- Job: one ninth (40°) of a 60° funnel under a feed bin. Ground feed must slide down it.
- Datum: bin's axis and pad. The funnel's apex lies at height 631.
- Top: nests inside a wall crest with an inside radius of 25.2 mm, outermost at radius 1,377 and height 3,018. 8 mm bolts every 3.33°.
- Sides: lap the neighbouring panels. A stiffening angle lies outside each seam, with eleven 8 mm bolts every 195 mm, from 660 to 2,610 mm up the slope from the apex.
- Bottom: two nested round cones lie against its outside, on bolts 492 mm up the slope, at +8.8° and −11.2° from the panel's middle.
- Load: 8 kN of feed a panel. Pressure reaches 11 kPa where the funnel's radius is 1.0 m.
- The shop can't roll cones of this size, but has a press.
- 9,000 a year.

Since the shop has a press but no cone rolls, I make the panel from flat facets with straight creases toward the apex. One flat over 40° would stand 82 mm off the round wall in its middle. Six facets bring that down to 2.3 mm, which the pressed rim takes up. The creases are rounded to 60 mm, so feed finds no sharp corner.

The sheet is galvanised DX51D, 1.5 mm thick. The seam bolts decide it: 11 kPa × 1.0 m / sin 60° is 12.7 N/mm, or 2.5 kN on each bolt. That is 208 MPa in bearing. At 1 mm it would be 312 MPa, above the steel's least tensile strength of 270 MPa.

One side edge is joggled inward by a thickness and laps 32 mm inside the next panel. The rim is one unbroken wave that fits the wall's crest and ends 14 mm above its bolts. Blanking, pressing and piercing make the part.

The model, in CadQuery:

```python
"""Hopper panel."""

from math import asin, atan, cos, degrees, radians, sin, tan
import cadquery as cq


def sind(a): return sin(radians(a))


def cosd(a): return cos(radians(a))


def tand(a): return tan(radians(a))


def turn(a): return cq.Location((0, 0, 0), (0, 0, 1), a)


SHELL_T = 1
HOPPER_T = 1.5
HOLE_D = 9
DRILL = 8  # how far a hole is drilled to each side
WALL_R, WAVE, WAVE_DEPTH, WAVES = 1371.5, 67.7, 12.7, 12
WALL_Z = 2950
ROW_BOLTS = 108
ROW_PITCH = 360 / ROW_BOLTS
CREST_R, VALLEY_R = WALL_R + (WAVE_DEPTH + SHELL_T) / 2, WALL_R - (WAVE_DEPTH + SHELL_T) / 2
WAVE_R = (WAVE**2 / 4 + WAVE_DEPTH**2) / (4 * WAVE_DEPTH)
FLANK = degrees(asin(WAVE / 4 / WAVE_R))
CREST_Z = [WALL_Z + k * WAVE for k in range(WAVES + 1)]
PANELS = 9
HALF_PANEL = 180 / PANELS
HOPPER_SLOPE, FACETS, CREASE_R = 60, 6, 60
HOPPER_FROM, HOPPER_LAP, SEAM_EDGE, LAP_GAP = 450, 36, 18, 4  # the first along the slope from the apex, the rest across it from the seam's line
ROW_Z, RIM_H, RIM_JOGGLE = CREST_Z[1], 14, 0.7  # the rim's height above its bolts, and degrees of joggle
LAP_TURN = degrees(SEAM_EDGE / CREST_R)  # one bolt of the row stands in the middle of each lap
FACET = 2 * HALF_PANEL / FACETS
KNEE_R = VALLEY_R + (WAVE_R + SHELL_T / 2) * (1 - sind(HOPPER_SLOPE))  # the creases touch the wall here
KNEE_Z = ROW_Z - WAVE / 2 + (WAVE_R + SHELL_T / 2) * cosd(HOPPER_SLOPE)
HOPPER_APEX = KNEE_Z - KNEE_R * cosd(FACET / 2) * tand(HOPPER_SLOPE)
SEAM_FROM, SEAM_TO, SEAM_BOLTS = 660, 2610, 11
FAN = degrees(atan(cosd(HOPPER_SLOPE) * tand(FACET / 2)))  # half a facet in the flat
# y up the slope, z toward the feed
HOPPER = cq.Location((0, 0, HOPPER_APEX)) * turn(-90) * cq.Location((0, 0, 0), (1, 0, 0), HOPPER_SLOPE)
FACET_PLACES = [turn(HALF_PANEL - (k + 0.5) * FACET) * HOPPER for k in range(FACETS)]
SEAM = FACET_PLACES[0] * turn(FAN)
CONE_BOLT_AT = (5, 492)
SEAM_ROW = [(SEAM_EDGE, s) for s in range(SEAM_FROM, SEAM_TO + 1, (SEAM_TO - SEAM_FROM) // (SEAM_BOLTS - 1))]


def drill(place, points):
    """Drills for holes square to a place, at points in its plane."""
    return (
        cq.Workplane(cq.Plane(place))
        .workplane(offset=-DRILL)
        .pushPoints(points)
        .circle(HOLE_D / 2)
        .extrude(2 * DRILL)
    )


def beyond(plane):
    """A block larger than the hopper, on the side the plane faces."""
    return cq.Workplane(plane).rect(8000, 8000).extrude(4000)


def rim(level, over, angle):
    """The section of all that lies inside the surface level above the outside of the hopper's rim."""
    plane = cq.Plane((0, 0, 0), (cosd(angle), sind(angle), 0), (sind(angle), -cosd(angle), 0))
    middle, r = CREST_R - SHELL_T / 2 - WAVE_R, WAVE_R - SHELL_T / 2 - level
    x, rise, flange = middle + r * cosd(FLANK), r * sind(FLANK), RIM_H + 2 * over
    foot = (x - WAVE * sind(FLANK), ROW_Z - rise - WAVE * cosd(FLANK))
    head = (x - flange * sind(FLANK), ROW_Z + rise + flange * cosd(FLANK))
    back = WALL_R - 2 * WAVE - over
    return (
        cq.Workplane(plane)
        .moveTo(x, ROW_Z - rise)
        .threePointArc((middle + r, ROW_Z), (x, ROW_Z + rise))
        .lineTo(*head)
        .lineTo(back, head[1])
        .lineTo(back, foot[1])
        .lineTo(*foot)
        .close()
    )


def joggled(level, over, span):
    """The rim turned about the bin's axis, which steps over to the raised section between lift and land."""
    lift, land, raised = RIM_JOGGLE - HALF_PANEL, 0.05 - HALF_PANEL, level + HOPPER_T
    joggle = cq.Solid.makeLoft([rim(level, over, lift).val(), rim(raised, over, land).val()], True)
    first = rim(level, over, lift).revolve(span - lift, (0, 0, 0), (0, 1, 0))
    last = rim(raised, over, -span).revolve(land + span, (0, 0, 0), (0, 1, 0))
    return cq.Workplane(obj=first.val().fuse(joggle, last.val(), glue=True))


def hopper_form(level, over=0):
    """All that lies inside the surface level above a hopper panel's outside; one edge is joggled in, to lap inside the next panel."""
    low = HOPPER_APEX + HOPPER_FROM * sind(HOPPER_SLOPE) - over
    high = ROW_Z - (WAVE_R - level) * cosd(HOPPER_SLOPE)
    part = cq.Workplane("XY", origin=(0, 0, low)).box(2 * WALL_R, WALL_R, high - low, centered=(False, True, False))
    for k in range(-1, FACETS + 2):
        lift = cq.Location((0, 0, level + HOPPER_T * (k >= FACETS)))
        part = part.intersect(beyond(cq.Plane(turn(-k * FACET) * FACET_PLACES[0] * lift)), clean=False)
    part = (
        part.edges()
        .filter(lambda e: e.Length() > WALL_R and e.Center().x > HOPPER_FROM and abs(e.tangentAt(0).z) > 0.5)
        .fillet(CREASE_R - level)
    )
    part = part.union(joggled(level, over, HALF_PANEL + FACET), clean=False)
    for s, lap in ((1, -LAP_GAP), (-1, HOPPER_LAP)):
        edge = cq.Plane(turn(s * HALF_PANEL) * HOPPER * cq.Location((-s * (lap + over), 0, 0)))
        inward = edge.yDir.cross(cq.Plane(HOPPER).zDir) * s
        part = part.intersect(beyond(cq.Plane(edge.origin, edge.yDir, inward)), clean=False)
    top = cq.Plane((0, 0, ROW_Z + RIM_H + over), (1, 0, 0), (0, 0, -1))
    return part.intersect(beyond(top), clean=False)


outside, inside = hopper_form(0), hopper_form(HOPPER_T, 5)
part = outside.cut(inside, clean=False)

for place in FACET_PLACES[1::3]:
    part = part.cut(drill(place, [CONE_BOLT_AT]), clean=False)

for a in (0, -2 * HALF_PANEL):
    part = part.cut(drill(turn(a) * SEAM, SEAM_ROW), clean=False)

rim_drill = cq.Workplane("YZ", origin=(CREST_R - DRILL, 0, ROW_Z)).circle(HOLE_D / 2).extrude(2 * DRILL)
for k in range(ROW_BOLTS // PANELS + 1):
    part = part.cut(rim_drill.rotate((0, 0, 0), (0, 0, 1), HALF_PANEL - LAP_TURN - k * ROW_PITCH), clean=False)

result = part
```
